The left half of a robot's elbow shaft also carries the pivot of a spring balancer. Distances count leftward from the arm's middle plane. A tapered bearing's inner ring, 70 mm bore, sits from 56 to 81 mm and loads the shaft with up to 35 kN. It is clamped against a spacer with a 70.3 mm bore that ends at 56 mm and needs centring. A lip seal for an 85 mm shaft runs from 85 to 97 mm. The lower arm's ear holds the shaft from 102 to 150 mm in a 90 mm bore. From 280 to 320 mm sits the balancer's roller bearing, 50 mm bore, which pulls with up to 20 kN and is held by a cap with one M12. An M20 tie rod on the axis joins this half to the other. 500 a year, in dust and wash water.

The balancer sets the size, since it pulls far outside the ear. At 174 mm, where the shaft narrows to 76 mm, 20 kN × 126 mm = 2.5 kNm gives 58 MPa. At the 50 mm bearing seat it is 33 MPa. 42CrMo4 has ample reserve for a load that comes with every pick. The journal is turned from bar, with ground seats.

From the inner end the steps are:

- 70.02 mm for the bearing ring. It starts at 48 mm, so its tip reaches 8 mm into the spacer and centres it.
- 85 mm as the ring's shoulder and the seal's track.
- 90.05 mm, pressed into the ear.
- A collar of 116 mm outside the ear, then 100, 76 and 60 mm down to the balancer's seat.

That seat ends 0.5 mm short of the bearing's face, so the cap clamps the ring. The inner end has an M20 thread 50 mm deep for the tie rod, the outer end an M12.

The part in build123d (millimetres):

```python
"""Left journal."""

from collections import namedtuple
from math import asin, atan2, copysign, cos, hypot, pi, sin
from build123d import *

BALANCER_Z = 300
Boss = namedtuple("Boss", "x y r")
FORK_IN = 102
FORK_OUT = 150
Bearing = namedtuple("Bearing", "name d outer wide grams")  # C3 clearance where both rings are pressed
ROLLER = Bearing("sealed double-row roller bearing SL04 5010 C3", 50, 80, 40, 760)
ELBOW_TAPER = Bearing("tapered roller bearing 32014 X", 70, 110, 25, 840)
ELBOW_SEAL = (85, 110, 12)
PITCH = {3: 0.5, 4: 0.7, 5: 0.8, 6: 1, 8: 1.25, 10: 1.5, 12: 1.75, 16: 2, 20: 2.5, 24: 3}
CLEAR = {3: 3.4, 4: 4.5, 5: 5.5, 6: 6.6, 8: 9, 10: 11, 12: 13.5, 16: 17.5, 20: 22, 24: 30}
TIGHT = 0.05
SEAT = 0.02
JOURNAL_D = 90
ELBOW_SEAT = 56


def level(z, at=(0, 0), way=1):
    """A face square to Z that looks up or down."""
    return Plane((*at, z), x_dir=(1, 0, 0), z_dir=(0, 0, way))


Bore = namedtuple("Bore", "name plane faced steps")  # faced: diameter of the facing cut; steps: (diameter, depth), H7 where they fit
Spigot = namedtuple("Spigot", "name plane faced d long")  # stands on its shoulder
Land = namedtuple("Land", "name plane inner outer")  # a faced ring
Pad = namedtuple("Pad", "name plane size")  # a faced rectangle
Groove = namedtuple("Groove", "name plane bore cord")  # for an O-ring
Keyway = namedtuple("Keyway", "name plane wide deep long")
Holes = namedtuple("Holes", "name plane points d depth kind pitch", defaults=("drill", None))  # drill, tap, ream or sink
Turned = namedtuple("Turned", "start outside inside holes chamfer", defaults=((), (), 1))  # steps: (diameter, where it ends)
LEAD_IN = 1
GROOVE_WIDE = 1.35
GROOVE_DEEP = 0.78
PAD_CORNER = 10


def end_hole(z, way, d, depth):
    return [Holes("end thread", level(z, way=way), [(0, 0)], d, depth, "tap")]


ELBOW_RING = ELBOW_SEAT + ELBOW_TAPER.wide
JOURNAL_TIP = ELBOW_SEAT - 8
JOURNAL_END = BALANCER_Z + ROLLER.wide / 2
LEFT_JOURNAL = Turned(JOURNAL_TIP, [(ELBOW_TAPER.d + SEAT, ELBOW_RING), (ELBOW_SEAL[0], FORK_IN), (JOURNAL_D + TIGHT, FORK_OUT), (116, FORK_OUT + 12), (100, FORK_OUT + 24),
                                   (76, BALANCER_Z - 28), (60, BALANCER_Z - ROLLER.wide / 2), (ROLLER.d + SEAT, JOURNAL_END - 0.5)],
                      holes=end_hole(JOURNAL_TIP, -1, 20, 50) + end_hole(JOURNAL_END - 0.5, 1, 12, 26))


def tangents(discs):
    """The straight from each disc (x, y, signed radius) to the next."""
    lines = []
    for (x0, y0, r0), (x1, y1, r1) in zip(discs, discs[1:] + discs[:1]):
        way = atan2(y1 - y0, x1 - x0) - asin((r1 - r0) / hypot(x1 - x0, y1 - y0))
        out = Vector(sin(way), -cos(way))
        lines.append((Vector(x0, y0) + out * r0, Vector(x1, y1) + out * r1, way))
    return lines


def outline(points, inset=0):
    """A face of straights and tangent arcs, drawn in by inset."""
    ways = [way for _, _, way in tangents([p if isinstance(p, Boss) else (*p[:2], 0) for p in points])]
    discs, crowns = [], []
    for point, before, after in zip(points, ways[-1:] + ways, ways):
        x, y, r = point
        turn = (after - before) % (2 * pi) if isinstance(point, Boss) else (after - before + pi) % (2 * pi) - pi
        out = Vector(sin(before + turn / 2), -cos(before + turn / 2))
        r = copysign(r, turn)
        centre = Vector(x, y) if isinstance(point, Boss) else Vector(x, y) - out * (r / cos(turn / 2))
        discs.append((centre.X, centre.Y, r - inset))
        crowns.append(centre + out * (r - inset))
    lines, edges = tangents(discs), []
    for crown, before, after in zip(crowns, lines[-1:] + lines, lines):
        edges += [Edge.make_three_point_arc(before[1], crown, after[0]), Edge.make_line(*after[:2])]
    return Face(Wire(edges))


def oblong(x0, x1, y0, y1, r):
    return [(x0, y0, r), (x1, y0, r), (x1, y1, r), (x0, y1, r)]


def panel(size, r, at=(0, 0)):
    return oblong(at[0] - size[0] / 2, at[0] + size[0] / 2, at[1] - size[1] / 2, at[1] + size[1] / 2, r)


def prism(points, z0, z1, plane=Plane.XY, inset=0):
    return Solid.extrude(plane.offset(z0) * outline(points, inset), plane.z_dir * (z1 - z0))


def drum(r, z0, z1, at=(0, 0), plane=Plane.XY):
    return Solid.make_cylinder(r, abs(z1 - z0), Plane(plane.from_local_coords((*at, min(z0, z1))), x_dir=plane.x_dir, z_dir=plane.z_dir))


def spun(points, plane=Plane.XY):
    """A solid of revolution about the plane's normal, from (radius, height) points."""
    points = [p for p, before in zip(points, points[-1:] + points) if p != before]
    return plane * Solid.revolve(Face(Wire.make_polygon([(r, 0, z) for r, z in points])), 360, Axis.Z)


def sleeve(inner, outer, z0, z1, plane=Plane.XY):
    return spun([(inner / 2, z0), (outer / 2, z0), (outer / 2, z1), (inner / 2, z1)], plane)


def contour(start, steps, size, side=1):
    """(radius, height) along a stepped shaft (side 1) or bore (side -1), with every outside corner chamfered."""
    points, diameters = [], [None, *(d for d, _ in steps), None]
    for (d, end), before, after in zip(steps, diameters, diameters[2:]):
        c0, c1 = (0 if not d else size if other is None or side * (d - other) > 3 * size else 0 for other in (before, after))
        points += [(d / 2 - side * c0, start), (d / 2, start + c0), (d / 2, end - c1), (d / 2 - side * c1, end)]
        start = end
    return [p for p, before in zip(points, [None] + points) if p != before]


def bore_contour(bore):
    """(radius, depth) down a stepped bore; the first step and each that is at least 10 narrower than the one before have a lead-in."""
    points, top, wider = [], 0, None
    for d, depth in bore.steps:
        lead = LEAD_IN if wider is None or wider - d >= 10 else 0
        points += [(d / 2 + lead, top), (d / 2, top + lead), (d / 2, depth)][not lead:]
        top, wider = depth, d
    return points


def drilled(holes):
    """Diameter and full depth of the drill that goes first."""
    if holes.kind == "tap":
        pitch = holes.pitch or PITCH[holes.d]
        return round(holes.d - pitch + 0.001, 1), holes.depth + 2 * pitch
    return {"drill": (holes.d, holes.depth), "ream": (round(holes.d) - 0.3, holes.depth), "sink": (CLEAR.get(holes.d), holes.depth)}[holes.kind]


def hole(holes):
    d, depth = drilled(holes)
    mouth = {"drill": [(d / 2, 0)], "sink": [(1.12 * holes.d, 0), (d / 2, d / 2 - 1.12 * holes.d)]}.get(holes.kind, [(holes.d / 2, 0), (holes.d / 2, -holes.depth), (d / 2, -holes.depth)])
    return spun([(0, 0), *mouth, (d / 2, -depth), (0, -depth - 0.3 * d)])


def machine(cuts):
    """Applies a list of machined features to the part that is being built."""
    for cut in cuts:
        if isinstance(cut, (Bore, Spigot)) and cut.faced:
            add(drum(cut.faced / 2, 0, 3, plane=cut.plane), mode=Mode.SUBTRACT)
        if isinstance(cut, Spigot):
            add(spun([(0, 0), (cut.d / 2, 0), (cut.d / 2, cut.long - LEAD_IN), (cut.d / 2 - LEAD_IN, cut.long), (0, cut.long)], cut.plane))
        elif isinstance(cut, Bore) and cut.steps:
            add(spun([(0, 0), *((r, -depth) for r, depth in bore_contour(cut)), (0, -cut.steps[-1][1])], cut.plane), mode=Mode.SUBTRACT)
        elif isinstance(cut, Land):
            add(sleeve(cut.inner, cut.outer, 0, 3, cut.plane), mode=Mode.SUBTRACT)
        elif isinstance(cut, Pad):
            add(prism(panel(cut.size, PAD_CORNER), 0, 3, cut.plane), mode=Mode.SUBTRACT)
        elif isinstance(cut, Groove):
            add(sleeve(cut.bore + 2 * cut.cord * (1 - GROOVE_WIDE), cut.bore + 2 * cut.cord, -cut.cord * GROOVE_DEEP, 0, cut.plane), mode=Mode.SUBTRACT)
        elif isinstance(cut, Keyway):
            add(prism([Boss(way * (cut.long - cut.wide) / 2, 0, cut.wide / 2) for way in (-1, 1)], -cut.deep, 0, cut.plane), mode=Mode.SUBTRACT)
        elif isinstance(cut, Holes):
            add([place * hole(cut) for place in spots(cut.plane, cut.points)], mode=Mode.SUBTRACT)


def spots(face, points=((0, 0),), lift=0):
    """Places on a face, which is a plane or a location."""
    return [(face.location if isinstance(face, Plane) else face) * Pos(x, y, lift) for x, y in points]


sizes = LEFT_JOURNAL
cuts = ()

inside = contour(sizes.start, sizes.inside or [(0, sizes.outside[-1][1])], sizes.chamfer, -1)
with BuildPart() as piece:
    with BuildSketch(Plane.XZ):
        Polygon(*contour(sizes.start, sizes.outside, sizes.chamfer), *inside[::-1], align=None)
    revolve(axis=Axis.Z)
    machine([*sizes.holes, *cuts])

result = piece.part
```
